This shaft carries the moving plates of a tuning capacitor, turned by hand at about 35 N mm. z runs forward from the rear end plate's inside face.

- Rear bearing: 4 mm bore, z -4.5 to 1.
- Front bushing: 6.35 mm bore, z 65.8 to 82.5; its front face takes the thrust.
- A crescent ring, 5.6 mm bore and 0.64 mm thick, bears on that face.
- A contact spring pushes forward with 7 N on a shoulder at z 2, a friction spring rearward with 30 N on one at z 65. Their holes are 4.2 and 6.55 mm.
- 26 brass plates, 0.46 mm thick, middles every 2.44 mm from z 3 to 64, soldered on by open slots 6.5 mm wide; places within 0.03 mm.
- A plastic drive rod, 3.5 mm bore and 9 mm deep, is pressed on from z 88.5.
- The shaft carries radio-frequency current. Indoors; 6,000 a year.

The shaft has to conduct, solder and hold 26 plates in place, so it is turned from C360 brass and nickel-plated. The body keeps the 7.94 mm of 5/16 inch bar, which saves a cut.

Plate grooves are 0.5 mm wide with floors of 6.35 mm, so the 6.5 mm slots drop over them and the walls, 0.8 mm high, set each plate's place along the shaft. With 0.04 mm of play a plate could still lean by about 0.1 mm at its rim, 15.5 mm from the axis, and turn on the round floor, so a comb holds the plates square and in line while they are soldered. Journal, ring groove and plate grooves are cut in one set-up, because together they decide the air gaps.

Ends of the body at z 2 and 65 form the two spring shoulders. Behind, a 3.95 mm pin runs in the rear bearing; in front, a 6.3 mm journal runs in the bushing, each with 0.05 mm of play. The ring's groove has its front wall at z 83.14, so the ring bears on the bushing's face under the net 23 N.

The front end is a stub, 8 mm long, knurled to 3.58 mm, which bites into the 3.5 mm bore and drives the rod.

The model, in CadQuery:

```python
"""Rotor shaft."""

import cadquery as cq

SHAFT_D = 6.35
SPAN = 67
END_T = 4.5
STATORS = 25
PITCH = 2.44
GROOVE_W = 0.5
BODY_D, PLAY, SHOULDER = 7.938, 0.05, 2  # the rotor shaft is turned from 5/16 inch bar
REAR_BORE = 4
BUSH_L = 11
RING_BORE = 5.6
RING_T = 0.64
RING_GROOVE = 0.8
RING_Z = SPAN + END_T + BUSH_L
ROTOR_Z = [SPAN / 2 + (k - STATORS / 2) * PITCH for k in range(STATORS + 1)]  # middles of the plates
SHAFT_END, STUB_D, STUB_KNURL, STUB_L = 88.5, 3.5, 3.58, 8  # knurled stub


def turned(*profile):
    """A solid of revolution about z, from (diameter, z) corners."""
    return (
        cq.Workplane("XZ")
        .polyline([(d / 2, z) for d, z in profile])
        .close()
        .revolve(360, (0, 0, 0), (0, 1, 0))
    )


def ring(bore, outside, length, z=0):
    return (
        cq.Workplane("XY", origin=(0, 0, z))
        .circle(outside / 2)
        .circle(bore / 2)
        .extrude(length)
    )


PIN_D, JOURNAL_D, JOURNAL_Z, STUB_END = REAR_BORE - PLAY, SHAFT_D - PLAY, SPAN - SHOULDER, SHAFT_END + STUB_L
SHAFT_REAR = [(PIN_D - 0.8, -END_T - 1), (PIN_D, -END_T - 0.6), (PIN_D, SHOULDER), (BODY_D - 0.4, SHOULDER), (BODY_D, SHOULDER + 0.2)]
JOURNAL = [(BODY_D, JOURNAL_Z - 0.2), (BODY_D - 0.4, JOURNAL_Z), (JOURNAL_D, JOURNAL_Z), (JOURNAL_D, SHAFT_END - 0.3), (JOURNAL_D - 0.6, SHAFT_END)]
STUB = [(STUB_KNURL, SHAFT_END), (STUB_KNURL, STUB_END - 0.5), (STUB_D - 1, STUB_END)]

shaft = turned((0, -END_T - 1), *SHAFT_REAR, *JOURNAL, *STUB, (0, STUB_END))
for z in ROTOR_Z:
    shaft = shaft.cut(ring(SHAFT_D, 2 * BODY_D, GROOVE_W, z - GROOVE_W / 2))
shaft = shaft.cut(ring(RING_BORE, BODY_D, RING_GROOVE, RING_Z + RING_T - RING_GROOVE))

result = shaft
```
